This is the deck of a quadcopter: it clamps four 8 mm thick arms from above and carries the electronics. Datum: centre, x to the left, y aft, in mm.

- Arm bolts, M3 from below: (±6, ±31), (±22.5, ±24.5).
- Board stack, M3 from below: (±15.25, ±15.25).
- M3 standoffs, 6 mm wide: (±20.5, ±37.5), (±20.5, -114.5), (±20.5, 102), (±12, 130).
- Video transmitter: four M2 on a 20 mm square about (0, 85).
- Two upright camera cheeks, 3 mm thick, with tabs 8 mm long and 2.8 mm deep centred on (±14.5, -122). They must not rock fore and aft.
- Buzzer, 20 x 12.5 mm, centred on (44.5, 17), turned 35°.
- Each arm can bring 45 N x 230 mm = 10.4 N m.
- Arms are changed on site with the boards in place, so nuts can't be reached from above.
- 500 a year.

All the interfaces lie in one plane, so this is a flat plate, routed from 3 mm phenolic laminate. The thickness takes the whole 2.8 mm of the cheeks' tabs. Its strength under the arms' 10.4 N m is still to be tested.

Since no key reaches the nuts under the boards, the twelve arm and stack positions get 4.2 mm holes for press nuts. The standoffs need only 3.2 mm clearance holes.

The tab slots are 8.05 mm long for 8 mm tabs, which keeps the cheeks from rocking. A round cutter leaves radii in corners, so 2.4 mm reliefs are cut into the long sides. Both ends of each slot stay flat over the tab's full thickness.

The outline is wide over the arm roots, where the clamping moment enters, and narrows between the standoffs. An ear on the left alone carries the buzzer. Three windows on the centreline take out weight.

The part in build123d (millimetres):

```python
"""Main plate."""

from build123d import *

CORNERS = {"front left": (1, -1), "front right": (-1, -1), "rear right": (-1, 1), "rear left": (1, 1)}
PLATE_T = 3
M2_CLEAR = 2.4
M3_CLEAR = 3.2
ROOT_BOLTS = [(6, 31), (22.5, 24.5)]
STACK = 30.5  # the standard 30.5 x 30.5 M3 board pattern
POST_X = 20.5
NOSE_POST, ARM_POST, WAIST_POST, TAIL_POST = (POST_X, -114.5), (POST_X, 37.5), (POST_X, 102), (12, 130)
CLINCH_HOLE = 4.2
MAIN_EDGE = [(7, -133, 6), (13, -138, 4), (26, -137, 8), (26, -109, 6), (22, -104, 6), (22, -54, 6), (35, -35, 4), (31, -27, 6), (31, 27, 6), (35, 35, 4),
             (20, 56, 12), (16.5, 74, 20), (16.5, 92, 5), (25.5, 98, 5), (25.5, 106, 5), (17, 112, 5), (17, 137, 5)]
MAIN_WINDOWS = [(0, -68, 14, 26), (0, -96, 14, 16), (0, 85, 10, 26)]  # x, y, width, length
BUZZER_EAR = [(31, 1, 3), (48, 13, 2), (42, 21.5, 2), (31, 13.5, 5)]  # of the main plate, on the left side only, above the arm's way out
CHEEK_X = 13
TAB_L = 8
TAB_PLAY = 0.05
LOW_TAB_Y = -122
RELIEF_D = 2.4
VTX_Y = 85
VTX_PATTERN = 20


def pair(*points):
    return [(side * x, y) for x, y in points for side in (1, -1)]


def four(*points):
    return [(sx * x, sy * y) for x, y in points for sx, sy in CORNERS.values()]


def both_sides(half):
    return half + [(-x, y, r) for x, y, r in reversed(half)]


def rounded(corners):
    """A polygon through x, y, each corner with its own radius."""
    with BuildSketch() as sketch:
        with BuildLine():
            FilletPolyline(*[c[:2] for c in corners], radius=[c[2] for c in corners], close=True)
        make_face()
    face = sketch.sketch.face()
    return Sketch([face if face.normal_at().Z > 0 else -face])


STACK_HOLES = four((STACK / 2, STACK / 2))
POSTS = four(ARM_POST) + pair(NOSE_POST, WAIST_POST, TAIL_POST)
VTX_HOLES = [(x, VTX_Y + y) for x, y in four((VTX_PATTERN / 2, VTX_PATTERN / 2))]


def tab_slots(y):
    """The two slots that take the cheeks' tabs. The cutter's reliefs lie in the long sides, so that the tabs bear on the whole of both ends."""
    width, length = PLATE_T + 2 * TAB_PLAY, TAB_L + TAB_PLAY
    with BuildSketch() as slots:
        with Locations(*pair((CHEEK_X + PLATE_T / 2, y))):
            Rectangle(width, length)
            with GridLocations(width, length - RELIEF_D, 2, 2):
                Circle(RELIEF_D / 2)
    return slots.sketch


edge, waist = both_sides(MAIN_EDGE), sum(y < 0 for x, y, r in MAIN_EDGE)
with BuildPart() as plate:
    with BuildSketch():
        add(rounded(edge[:waist] + BUZZER_EAR + edge[waist:]))
        for x, y, width, length in MAIN_WINDOWS:
            with Locations((x, y)):
                RectangleRounded(width, length, 4, mode=Mode.SUBTRACT)
        add(tab_slots(LOW_TAB_Y), mode=Mode.SUBTRACT)
    extrude(amount=PLATE_T)
    with Locations(*POSTS):
        Hole(M3_CLEAR / 2)
    with Locations(*STACK_HOLES, *four(*ROOT_BOLTS)):
        Hole(CLINCH_HOLE / 2)
    with Locations(*VTX_HOLES):
        Hole(M2_CLEAR / 2)

result = plate.part
```
